- Joins a wrist camera to its tilting mount on a robot arm. Datum: middle of the tilt axis; x toward the camera, y along the axis, z toward the camera's front.
- The mount's two cheeks are 3 mm thick and 20 mm apart. Its rear wall stands at x = −7.
- An M3 × 10 countersunk screw enters through each cheek on the axis. In each cheek, an M2.5 × 8 cap screw clamps through an arc slot 7.5 mm from it, at x = 7.5 when level.
- Tilt: 25° each way.
- A 2 mm camera plate lies against this part at z = −6.5. Four M2.5 × 8 countersunk screws hold it at x = 21 and 31, y = ±6.
- The camera's housing begins at x = 40.
- The camera cable must pass inside, along x.
- Load: about 0.15 kg centred at x = 55, tripled in fast moves. Steam and fat.
- 1,000 a year.

The load is small: 0.15 kg × 9.81 × 3 × 0.055 m is 0.24 N m. Threads, a cable way and flat clamping faces settle the form. A plain block milled from 6061 gives them all, and anodising protects it.

It is 19.94 mm wide, a close fit between the cheeks, so the clamp screws need to bend them very little. Its height of 13 mm puts the tilt axis at mid-height. It begins 3 mm behind the axis; at 25° its corner still clears the rear wall by 1.5 mm. At the other end it stops 0.2 mm short of the camera's housing.

A 5.5 mm hole runs through its whole length for the cable. The side threads open into that hole, but the M3 tips stop just short of it, so they do not press on the cable.

Four M2.5 threads, 7 mm long, take the camera plate. At y = ±6 they leave 2 mm of metal beside the cable way.

The part in CadQuery (millimetres):

```python
"""Camera tongue. The brief's datum lies at (-38, 0, -37) here; its x and y run toward -x and -y, its z toward +z."""

import cadquery as cq

PITCH = {1.6: 0.35, 2: 0.4, 2.5: 0.45, 3: 0.5, 4: 0.7, 6: 1, 7: 0.5, 8: 1, 12: 1, 16: 1}
LUG_WIDTH = 26
LUG_BACK = -43.5
LUG_HEIGHT = 13
LUG_CHEEK = 3
LUG_SCREWS = 6
TONGUE_START = 35
CAMERA_WAY = 5.5
BRACKET_SCREWS = (59, 69)
TILT_PIVOT = 38
TILT_ARM = 7.5
CAMERA_AT = 93
CAMERA_BACK = (30, 100, 12)


def tapped(body, size, length):
    """A blind tapped hole, drilled two pitches deeper than its thread."""
    return body.cboreHole(round(size - PITCH[size], 2), size, length, length + 2 * PITCH[size])


LUG_MIDDLE = LUG_BACK + LUG_HEIGHT / 2
TONGUE_HALF, TONGUE_END = LUG_WIDTH / 2 - LUG_CHEEK - 0.03, CAMERA_AT - CAMERA_BACK[0] / 2 - 0.2

tongue = (
    cq.Workplane("XY", origin=(-TONGUE_END, -TONGUE_HALF, LUG_BACK))
    .box(TONGUE_END - TONGUE_START, 2 * TONGUE_HALF, LUG_HEIGHT, centered=False)
    .faces(">X")
    .workplane(origin=(0, 0, LUG_MIDDLE))
    .hole(CAMERA_WAY)
)

# The pivot and clamp threads run from both sides into the camera way.
side = cq.Workplane("XZ", origin=(0, -TONGUE_HALF, LUG_MIDDLE))
tongue = tongue.copyWorkplane(side).pushPoints([(-TILT_PIVOT, 0)]).hole(3)
tongue = tongue.copyWorkplane(side).pushPoints([(-TILT_PIVOT - TILT_ARM, 0)]).hole(2.5)

back = cq.Workplane(cq.Plane(origin=(0, 0, LUG_BACK), xDir=(1, 0, 0), normal=(0, 0, -1)))
bracket_screws = [(-x, way * LUG_SCREWS) for x in BRACKET_SCREWS for way in (1, -1)]
tongue = tapped(tongue.copyWorkplane(back).pushPoints(bracket_screws), 2.5, 7)

result = tongue
```
